The deck of a palletizing robot joins its lift, cabinet and feet. 120 a year, used indoors. Datum: the column's axis on the deck's top; x across, y rearward; mm.

- A sheet cabinet is lowered over it: inside x ±198, y −878 to 320, front corners bevelled 25. Behind the bevels its welded corners can be 1 tight for 100.
- Cabinet screws, M6, 7.5 below the top: sides at y −720, −460, −200, 60 and 250; front at x ±120.
- Lift drive: four M8 on 300 × 120 about the datum.
- Buffers: M6 studs at (±153, 132).
- Earth bar, 165 × 12, seated on bare metal: M5 at (−115, −770) and (35, −770).
- A 25 hose passes at (110, −420), a 6 hose at (50, −340).
- Girders stand on it at x ±180 to ±188 and carry 1,000 N m to bars below, 560 × 80, at y −830 and 275.

Apart from the edge threads, everything here is a flat outline with holes, so the deck is laser-cut from 15 mm S235. It welds readily to girders and bars. The eight tapping holes in its face, 4.2 to 6.8 mm, are too small for a laser in plate this thick, so they are drilled. Threads are cut before welding: afterwards the rear bar reaches 82 mm past the edge, 7.5 mm below the axes of the screws at y 250, and leaves a chuck no room. They are plugged against spatter and paint. Paint is applied after welding, with the earth bar's seat masked, because paint under the bar could break the deck's own earth.

The thickness comes from the edge screws. An M6 thread at mid-height leaves 4.5 mm of steel above and below. It also gives the M8 drive screws 10 mm of engagement, with no nuts underneath. The girders carry most of the bending, so the deck needn't be thicker; it already weighs about 56 kg.

The outline fills the cabinet, 396 × 1,198 mm, so the walls are drawn against solid edges. Behind the front bevels each side starts 1 mm further in and reaches full width after 100 mm, where the walls can spring over it. The hose holes are 28.5 and 8.5 mm. Twelve edge threads are 12 mm deep.

The model, in OpenSCAD:

```openscad
// Base plate. z runs up from the floor, so the deck's top, where the brief has its datum, lies at z = 100.

$fn = 96;
eps = 0.01;

PITCH = 1.0;  // M6
TAP_DRILL = 5.0;
SHEET = 2;
WIDTH = 400;
FRONT = -880;
REAR = 322;
CORNER = 25;  // the front's bevelled edges
EARTH_BAR_AT = [-40, -770];
EARTH_WAYS = 9;
EARTH_PITCH = 15;
// place and hole in the deck, through which spent air and condensate leave the cabinet
EXHAUST = [[110, -420], 28];
DRAIN = [[50, -340], 8];
WALL_SCREWS = [-720, -460, -200, 60];
FRONT_SCREWS = 240;
COVER_SCREW = 250;
DECK = 100;
DECK_THICK = 15;
UNDER = DECK - DECK_THICK;
RELIEF = [1, 100];
COLUMN = 250;
RAILS_APART = 306;
CARRIAGE_THICK = 16;
SKIM = 1;
CARRIAGE_FACE = COLUMN / 2 - SKIM;
DRIVE_FOOT_SCREWS = [300, 120];

SKIRT = UNDER + DECK_THICK / 2;  // height of the screws that hold the walls
BAR_SCREWS = (EARTH_WAYS + 1) * EARTH_PITCH;

half = WIDTH / 2 - SHEET;
front = FRONT + SHEET;
rear = REAR - SHEET;

// A hole down from z = 0.
module drilled(d, depth) {
    translate([0, 0, -depth])
        cylinder(d = d, h = depth + eps);
}

// Blind M6 thread, drilled three pitches deeper.
module tapped(depth) {
    drilled(TAP_DRILL, depth + 3 * PITCH);
    drilled(6, depth);
}

// A hole through the deck.
module deck_hole(at, d) {
    translate([at[0], at[1], DECK])
        drilled(d, DECK_THICK + eps);
}

// A place on the plate's right (1) or left (-1) edge, with z outward.
module on_wall(side, y) {
    translate([side * half, y, SKIRT])
        rotate([0, side * 90, 0])
            children();
}

module outline() {
    side = [
        [half - CORNER, front],
        [half - RELIEF[0], front + CORNER],
        [half, front + CORNER + RELIEF[1]],
        [half, rear - 4],
        [half - 4, rear]
    ];
    polygon(concat(side, [for (i = [len(side) - 1 : -1 : 0]) [-side[i][0], side[i][1]]]));
}

difference() {
    translate([0, 0, UNDER])
        linear_extrude(height = DECK_THICK)
            outline();

    // drive's foot
    for (x = [-1, 1], y = [-1, 1])
        deck_hole([x * DRIVE_FOOT_SCREWS[0] / 2, y * DRIVE_FOOT_SCREWS[1] / 2], 8);

    // buffers
    for (x = [-1, 1])
        deck_hole([x * RAILS_APART / 2, CARRIAGE_FACE + CARRIAGE_THICK / 2], 6);

    // earth bar
    for (x = [-1, 1])
        deck_hole(EARTH_BAR_AT + [x * BAR_SCREWS / 2, 0], 5);

    for (outlet = [EXHAUST, DRAIN])
        deck_hole(outlet[0], outlet[1] + 0.5);

    // walls and cover
    for (side = [-1, 1], y = concat(WALL_SCREWS, [COVER_SCREW]))
        on_wall(side, y)
            tapped(12);

    // front
    for (x = [-1, 1])
        translate([x * FRONT_SCREWS / 2, front, SKIRT])
            rotate([90, 0, 0])
                tapped(12);
}
```
